Direct-drive propeller for an indoor toy aircraft, turning clockwise seen from above. Heights are from the motor's top face.
- Shaft: 1.0 mm, plain, ending at 6.0 mm. The motor's housing reaches 1.15 mm and must not be touched.
- Lift at least 20 g at 25,500 rpm, for no more than 1.2 mN m.
- Top speed 28,000 rpm; torque peaks at 2.5 mN m.
- A guard surrounds it: stay within 30 mm of the axis and below 12 mm.
- The user pushes it on and pulls it off by hand, without tools, yet it must not slip or fly off.
- It may strike furniture or fingers, so the blades should be soft.
- 200,000 a year.

Unfilled PA6 fills thin blades and leaves them soft enough to bend when they strike. The propeller is moulded whole, 55 mm across, with blades 0.6 mm thick over most of their length and 0.2 mm at the edges.

A pitch of 24 mm at 425 turns a second moves 10 m/s, above the roughly 6 m/s of downwash at full lift, so the blades still bite. Lift and torque are to be tested. At 28,000 rpm each blade pulls about 12 N on 2.5 mm² where it leaves the hub, about 5 MPa.

The hub starts 1.65 mm above the motor, clear of the housing. Its bore guides the shaft at 1.06 mm. Only the last 2.1 mm grips, through three ribs 0.3 mm wide on a 0.93 mm circle. Narrow ribs crush, so the push stays within a hand's strength despite the bore's tolerance of 0.03 mm. The shaft stops on a step in the bore, which sets the height.

The model, in build123d:

```python
"""Propeller A. The motor's top face is at z = 32.95, and the shaft runs up along z."""

import math
from build123d import *

DRAFT = 1.5
MOTOR_L = 20.0
MOTOR_Z = 12.95
SHAFT_D, SHAFT_OUT = 1.0, 6.0
HUB_D, HUB_FOOT_D, HUB_Z, HUB_TOP = 3.5, 2.5, 34.6, 41.3
HUB_EYE_D = 0.7
HUB_RIBS, HUB_RIB_W, HUB_GRIP_L = 3, 0.3, 2.1  # crush ribs in the bore's upper end grip the shaft, so the propeller goes on and off by hand
HUB_PLAY = 0.06
HUB_PRESS = 0.07
BLADE_Z = 39.4
BLADE_PITCH = 24.0
BLADE_ROOT_ANGLE = 30
BLADE_CAMBER = 0.05
BLADE_T, BLADE_EDGE = 0.6, 0.2
BLADE_ROWS = [(0.9, 2.4, 1.0), (5.0, 4.8, 0.75), (10.0, 6.5, BLADE_T), (16.0, 7.0, BLADE_T), (21.0, 6.6, BLADE_T), (25.0, 5.7, BLADE_T), (27.4, 4.2, BLADE_T)]  # radius, width, thickness
AIRFOIL = [(0, 0), (0.02, 0.5), (0.07, 0.9), (0.15, 1), (0.45, 1), (0.75, 1), (0.87, 0.85), (1, 0)]  # share of the width from the leading edge, fullness


def face(points, plane=Plane.XY):
    return Face(Wire.make_polygon([plane.from_local_coords(p) for p in points]))


def turned(profile):
    """A solid of revolution about z from (radius, z) corners."""
    with BuildPart() as part:
        revolve(face(profile, Plane.XZ), axis=Axis.Z)
    return part.solid()


def tapered(outline, z0, z1, draft=DRAFT):
    """A prism on a convex outline that narrows from z0 to z1, with flat sides."""
    low = [Vector(x, y, z0) for x, y in outline]
    middle, step = sum(low, Vector()) / len(low), abs(z1 - z0) * math.tan(math.radians(draft))
    inward = [(b - a).cross(Vector(0, 0, 1)).normalized() for a, b in zip(low, low[1:] + low[:1])]
    inward = [n if n.dot(middle - p) > 0 else -n for n, p in zip(inward, low)]
    high = [p + (m + n) * (step / (1 + m.dot(n))) + Vector(0, 0, z1 - z0) for p, m, n in zip(low, inward[-1:] + inward, inward)]
    sides = [[low[k - 1], low[k], high[k], high[k - 1]] for k in range(len(low))]
    return Solid(Shell([Face(Wire.make_polygon(corners)) for corners in (low, high, *sides)]))


def both_sides(half):
    """A closed outline from its half on the +y side."""
    return [*half, *[(x, -y) for x, y in reversed(half)]]


def block(x0, x1, half_width, z0, z1, draft=DRAFT):
    return tapered(both_sides([(x0, half_width), (x1, half_width)]), z0, z1, draft)


def both_ends(shape):
    return [shape, shape.rotate(Axis.Z, 180)]


MOTOR_TOP = MOTOR_Z + MOTOR_L


def blade_line(radius, width, thickness, hand, side=0):
    """A blade section's back (side 1), camber line (0) or face (-1), from the leading to the trailing edge; hand 1 turns anticlockwise."""
    rise = width * min(BLADE_PITCH / (2 * math.pi * radius), math.tan(math.radians(BLADE_ROOT_ANGLE)))
    camber = lambda share: BLADE_Z + rise * (0.5 - share) + 4 * BLADE_CAMBER * width * share * (1 - share)
    points = [Vector(radius, hand * width * (0.5 - share), camber(share) + side * (BLADE_EDGE + (thickness - BLADE_EDGE) * full) / 2) for share, full in AIRFOIL]
    return Edge.make_spline(points, parameters=[share ** 0.7 for share, _ in AIRFOIL])


hand = -1

sections = []
for row in BLADE_ROWS:
    back, under = blade_line(*row, hand, 1), blade_line(*row, hand, -1)
    sections.append(Wire([back, Edge.make_line(back @ 1, under @ 1), under.reversed(), Edge.make_line(under @ 0, back @ 0)]))
bore, guide, shaft_end, r = (SHAFT_D - HUB_PRESS) / 2, (SHAFT_D + HUB_PLAY) / 2, MOTOR_TOP + SHAFT_OUT, HUB_D / 2
rib = [(guide + 0.1, shaft_end - HUB_GRIP_L - 0.6), (bore, shaft_end - HUB_GRIP_L), (bore, shaft_end), (guide + 0.1, shaft_end)]
with BuildPart() as prop:
    add(both_ends(Solid.make_loft(sections)))
    add(turned([(0, HUB_Z), (HUB_FOOT_D / 2, HUB_Z), (r - 0.05, HUB_Z + 1.2), (r, BLADE_Z - 1.5), (r, HUB_TOP - 0.25), (r - 0.25, HUB_TOP), (0, HUB_TOP)]))
    # the shaft bottoms on the step in the bore
    add(turned([(0, HUB_Z), (guide + 0.2, HUB_Z), (guide, HUB_Z + 0.3), (guide, shaft_end - guide + HUB_EYE_D / 2),
                (HUB_EYE_D / 2, shaft_end), (HUB_EYE_D / 2, HUB_TOP), (0, HUB_TOP)]), mode=Mode.SUBTRACT)
    with PolarLocations(0, HUB_RIBS):
        add(turned(rib) & block(0, r, HUB_RIB_W / 2, HUB_Z, HUB_TOP, 0))

result = prop.part
```
